- The part hangs under a scrubber's chassis plate, holds the battery and carries both drive wheels.
- Datum: centre line, drive axle, underside of the chassis plate. The axle is 81 mm below the plate and the floor 151 mm.
- Chassis: M5 screws come down through it at 110 mm either side, level with the axle and 60 mm ahead and behind.
- Hub motors: mounting faces 192 mm apart, four M5 on a 36 mm circle at 45°. A 16 mm stub reaches 9 mm inward from each face, and a 5 mm lead leaves it sideways and must be held.
- Battery: 170 wide, 142 long, 112 high, 4.3 kg. Its front is 70 mm ahead of the axle; M5 holes in its base lie at ±65, 50 ahead and 52 behind. It leaves to the rear.
- Loads: 250 N up at each wheel, 28 mm outside its face; 10 N m of wheel torque.
- Room: 75 mm ahead of the axle, 80 behind, 125 below the plate.
- Splashed. 1,500 a year.

A hat section does all three jobs: the floor carries the battery, the two walls take the wheels, and flanges 24 mm wide meet the chassis. It is laser cut from 2 mm DC01, which bends easily, then given four bends and powder coated.

With the walls' outer faces 192 mm apart, the axle stubs end 2 mm short of the battery. Their holes are cut at 17 mm: at 16.2 mm, 0.08 mm of powder all round would leave the 16 mm stubs 0.04 mm, less than the tolerance of a laser cut. At 17 mm it leaves them 0.84 mm, and the four screws centre the motor. The 9 mm gap beside the battery takes the wheel leads, and small slots in the walls let cable ties hold them. Clinch nuts in the flanges take the screws from above, so nobody has to reach a spanner in.

Each wheel bends its wall with 250 × 0.028 = 7 N m; the stress beside the motor's flange is to be tested. Ten newton metres on an 18 mm radius put only 139 N on each of four screws. The floor lies 121 mm below the plate, 30 mm clear of the ground.

The part in FreeCAD (millimetres):

```python
"""Rear tray. x = 0 is the centre line, z = 0 the ground, and the front points to -y.
The drive axle lies at y = 160, z = 70, and the underside of the chassis plate at z = 151."""

import math
import FreeCAD as App
import Part
from FreeCAD import Vector

WALL = 3  # thickness of the moulded cover that lies on the chassis plate
SEAM_LOW = 156  # top of that cover, above the ground
SHEET, BEND_R = 2, 2
PLATE_TOP = SEAM_LOW - WALL
PLATE_UNDER = PLATE_TOP - SHEET
WHEEL_D = 140
WHEEL_Y = 160
HUB_PCD = 36
TRAY_HALF, TRAY_FLOOR, TRAY_FROM, TRAY_TO = 96, 30, 88, 234
REAR_SCREWS = [(s * 110, y) for s in (-1, 1) for y in (100, 160, 220)]
BATTERY_SCREWS = [(s * 65, y) for y in (110, 212) for s in (-1, 1)]
X = Vector(1, 0, 0)
Z = Vector(0, 0, 1)


def polar(radius, degrees, centre=(0, 0)):
    return centre[0] + radius * math.cos(math.radians(degrees)), centre[1] + radius * math.sin(math.radians(degrees))


def outline(points, y):
    """A face at y through corners (x, z, radius), rounded where the radius is not 0."""
    places = [Vector(x, y, z) for x, z, radius in points]
    corners = []
    for k, here in enumerate(places):
        radius = points[k][2]
        if radius > 0:
            a = (places[k - 1] - here).normalize()
            b = (places[(k + 1) % len(places)] - here).normalize()
            half = a.getAngle(b) / 2
            leg = radius / math.tan(half)
            middle = (a + b).normalize() * (radius / math.sin(half) - radius)
            corners.append((here + a * leg, here + middle, here + b * leg))
        else:
            corners.append((here,))
    edges = []
    for corner, after in zip(corners, corners[1:] + corners[:1]):
        if len(corner) == 3:
            edges.append(Part.Arc(*corner).toShape())
        edges.append(Part.LineSegment(corner[-1], after[0]).toShape())
    return Part.Face(Part.Wire(edges))


def holes(points, way, d, depth):
    return [Part.makeCylinder(d / 2, depth, Vector(*p), way) for p in points]


def ring_of(count, radius, start=0, centre=(0, 0)):
    return [polar(radius, start + 360 * k / count, centre) for k in range(count)]


CLEAR = {3: 3.4, 4: 4.5, 5: 5.5, 6: 6.6, 8: 8.4}  # clearance holes
CLINCH = {3: 4.2, 4: 5.4, 5: 6.4}  # holes for self-clinching nuts and standoffs
TRAY_TIES = [(y, z) for y, zs in ((122, (44, 70, 96)), (205, (44, 58))) for z in zs]  # slots (y, z): cable ties through them hold the wheels' leads to the inside of the walls
HUB_SCREWS = ring_of(4, HUB_PCD / 2, 45, (WHEEL_Y, WHEEL_D / 2))

# right half of the bent sheet's section: outside face, flange end, inside face
side = [
    (TRAY_HALF, TRAY_FLOOR, BEND_R + SHEET),
    (TRAY_HALF, PLATE_UNDER - SHEET, BEND_R),
    (TRAY_HALF + 24, PLATE_UNDER - SHEET, 0),
    (TRAY_HALF + 24, PLATE_UNDER, 0),
    (TRAY_HALF - SHEET, PLATE_UNDER, BEND_R + SHEET),
    (TRAY_HALF - SHEET, TRAY_FLOOR + SHEET, BEND_R),
]
section = outline(side + [(-x, z, radius) for x, z, radius in side[::-1]], TRAY_FROM)
tray = section.extrude(Vector(0, TRAY_TO - TRAY_FROM, 0))

cuts = holes([(-100, y, z) for y, z in HUB_SCREWS], X, CLEAR[5], 200)
cuts += holes([(-100, WHEEL_Y, WHEEL_D / 2)], X, 17, 200)  # the 16 mm axle stubs pass freely once the tray is coated
for y, z in TRAY_TIES:
    slot = Part.makeBox(200, 6, 4.5, Vector(-100, y - 3, z - 2.25))
    cuts.append(slot.makeFillet(1, [e for e in slot.Edges if e.Length > 100]))
cuts += holes([(x, y, PLATE_UNDER - SHEET) for x, y in REAR_SCREWS], Z, CLINCH[5], SHEET)
cuts += holes([(x, y, TRAY_FLOOR) for x, y in BATTERY_SCREWS], Z, CLEAR[5], SHEET)

result = tray.cut(cuts)
Part.show(result)
```
